This shaft carries and drives an overhung wheel, 69 mm across, on a robot vacuum. Heights z in mm, positive toward the wheel:

- End bush: bore 3, chamfered 0.2 at both ends, z −17.9 to −14.9, closed behind.
- Steel shim, loose on the small journal: 3 × 6 × 0.5, z −14.6 to −14.1. It passes end thrust from shaft and gear to the end bush.
- Last gear, nylon: bore 5, z −14.1 to −8.5, pressed on from the small end.
- Main bush: bore 6, chamfered 0.3 at both ends, z −7.4 to −3.4.
- Wheel hub, pressed on: round bore 5.87 from z −1.8 to 0.7, then a hexagon 4.94 across flats to z 6.2. An M3 × 6 screw with a 0.5 washer pulls on the shaft's end face.
- Tyre's middle: z 3.2.

Loads: 0.6 N m peak torque; 60 N radially on the wheel, or 30 N along the axis at its tread. End thrust must go into the bushes. The bushes may be 0.23 out of line, and the shaft must still turn freely at 82 rpm. We need 400,000 a year.

Side load rules: 30 N × 34.5 mm = 1,035 N mm. Even if the threaded hexagon took all of it, the stress would be about 90 MPa, easy for hardened 23MnB4. That steel also heads well, so collar and hexagon are formed in the die with no milling, which pays at 400,000 a year.

The journals are ground to 5.93 and 2.93 mm. With 0.07 mm of play in short bushes, the shaft can lean enough to run free when they are out of line.

A collar 8 mm across and 1 mm thick stops the gear on one side and bears on the main bush on the other. The gear's seat is 5.02 mm as headed; a rolled straight knurl on it carries the torque into the nylon.

Toward the wheel, the main journal's end centres the hub. A hexagon 5 mm across flats drives it, 0.06 mm over the socket. The M3 thread is 6.5 mm deep in an 8 mm hole. The shaft ends flush with the hub, so the washer seats steel on steel.

The model, in CadQuery:

```python
"""Output shaft."""

import math
import cadquery as cq

OUTPUT_HUB_Z = (-8.5, -14.1)
SHAFT_D, JOURNAL_D, SHAFT_PLAY = 6, 3, 0.07
SHAFT_HEX = 5
OUTPUT_KNURL = (5.02, 4.4)
SHAFT_Z = (-17.4, 6.2)
COLLAR_D, COLLAR_Z = 8, -7.5
SHOULDER_Z = 0.7
SHAFT_FLATS = (SHOULDER_Z, SHAFT_Z[1])  # the hexagon in the hub
M3 = 3
M3_CORE = 2.5
SHAFT_THREAD = 6.5
SHAFT_DRILLED = 8


def shaft_profile(stock=0.0):
    """Radius and height from the small journal's end to the wheel's end, with stock on the two journals."""
    small, main, corner = (JOURNAL_D - SHAFT_PLAY) / 2 + stock, (SHAFT_D - SHAFT_PLAY) / 2 + stock, SHAFT_HEX / math.sqrt(3) - 0.05
    (start, end), (back, front), seat = SHAFT_Z, OUTPUT_HUB_Z, OUTPUT_KNURL[0] / 2
    return [
        (0, start), (small - 0.3, start), (small, start + 0.3), (small, front), (seat - 0.3, front), (seat, front + 0.3), (seat, back),
        (COLLAR_D / 2, back), (COLLAR_D / 2, COLLAR_Z), (main, COLLAR_Z), (main, SHOULDER_Z - 0.2), (corner, SHOULDER_Z), (corner, end - 0.4), (corner - 0.4, end), (0, end),
    ]


floor = SHAFT_Z[1] - SHAFT_DRILLED
shaft = cq.Workplane("XZ").polyline(shaft_profile()).close().revolve(360, (0, 0, 0), (0, 1, 0))

flats = (
    cq.Workplane("XY", origin=(0, 0, SHAFT_FLATS[0]))
    .circle(COLLAR_D / 2)
    .polygon(6, 2 * SHAFT_HEX / math.sqrt(3))
    .extrude(SHAFT_FLATS[1] - SHAFT_FLATS[0])
)

bore = (
    cq.Workplane("XZ")
    .polyline([
        (0, SHAFT_Z[1]),
        (M3 / 2, SHAFT_Z[1]),
        (M3 / 2, SHAFT_Z[1] - SHAFT_THREAD),
        (M3_CORE / 2, SHAFT_Z[1] - SHAFT_THREAD),
        (M3_CORE / 2, floor),
        (0, floor - 0.3 * M3_CORE),
    ])
    .close()
    .revolve(360, (0, 0, 0), (0, 1, 0))
)

result = shaft.cut(flats).cut(bore)
```
